A knob's pinion runs along this small rack to set a hand-moved slide. Heights are from the floor of the pocket that holds the rack.

- Pocket: 18.6 x 2 mm with round ends, 1.2 mm deep, in an aluminium dovetail.
- Pinion: hardened steel, 12 straight teeth of module 0.3, 20° pressure angle, profile shift +0.3, 2.1 mm wide. Its axis is 4.5 mm up and crosses the rack square.
- Travel: 7.5 mm each way from the pocket's middle.
- The slide passes over the rack with a channel 2.5 mm wide and 3.1 mm high.
- Load: 72 N along the rack when the knob is forced against a stop.
- Indoors, lightly greased, moved a few times a day. The rack must not work loose.
- 200 a year.

Everything here is small, so the pocket does the holding. The rack is a round-ended key, 18.5 x 1.9 mm, with 0.05 mm all round for retaining compound. The bond covers about 80 mm², so 72 N loads it with 0.9 MPa, and the pocket's ends back it up.

Phosphor bronze runs well against a hardened pinion. The teeth are milled with a form cutter.

The pitch line lies 2.61 mm above the floor, 1.89 mm from the pinion's axis, as its shifted teeth ask. The tips reach 2.91 mm and clear the slide by 0.2 mm. Nineteen gaps cover 17.9 mm, which leaves about 1.4 mm of teeth beyond each end of the travel.

Strength is the tight point. If one tooth takes 72 N at its tip, its 0.70 mm root sees about 310 MPa. That asks for hard-drawn bar, and a test against the stop.

CAD program (CadQuery, mm):

```python
"""Y rack. Lies in its pocket like a key, bonded with retaining compound."""

from math import pi, radians, tan
import cadquery as cq

BOND_GAP = 0.1
DOVETAIL_H = 2.4
MODULE, PINION_TEETH, PINION_SHIFT, PRESSURE_ANGLE, BACKLASH = 0.3, 12, 0.3, 20, 0.04  # straight teeth
TOOTH_PITCH = pi * MODULE
PINION_R = MODULE * PINION_TEETH / 2
MESH = PINION_R + MODULE * PINION_SHIFT  # from a pinion's axis to its rack's pitch line
RACK_W, RACK_GAPS = 2, 19


def rack_teeth(body):
    """Cuts a rack that lies along x with its pitch line at z = 0 and a gap at x = 0."""
    slope = tan(radians(PRESSURE_ANGLE))
    half = lambda z: (TOOTH_PITCH / 2 + BACKLASH) / 2 + z * slope
    root = -1.25 * MODULE
    gap = (
        cq.Workplane("XZ", origin=(0, RACK_W, 0))
        .polyline([(-half(root), root), (half(root), root), (half(MODULE), MODULE), (-half(MODULE), MODULE)])
        .close()
        .extrude(2 * RACK_W)
        .val()
    )
    gaps = cq.Workplane("XY").rarray(TOOTH_PITCH, 1, RACK_GAPS, 1).eachpoint(lambda loc: gap.moved(loc))
    return body.cut(gaps)


Y_SHOULDER = -4.9
Y_PINION_X = 0.8
Y_RACK_L = 18.6
Y_RACK_SUNK = 1.2
Y_RACK_FOOT = Y_SHOULDER + DOVETAIL_H - Y_RACK_SUNK - (Y_PINION_X - MESH)

part = (
    cq.Workplane("XY", origin=(0, 0, Y_RACK_FOOT))
    .slot2D(Y_RACK_L - BOND_GAP, RACK_W - BOND_GAP)
    .extrude(MODULE - Y_RACK_FOOT)
)

result = rack_teeth(part)
```
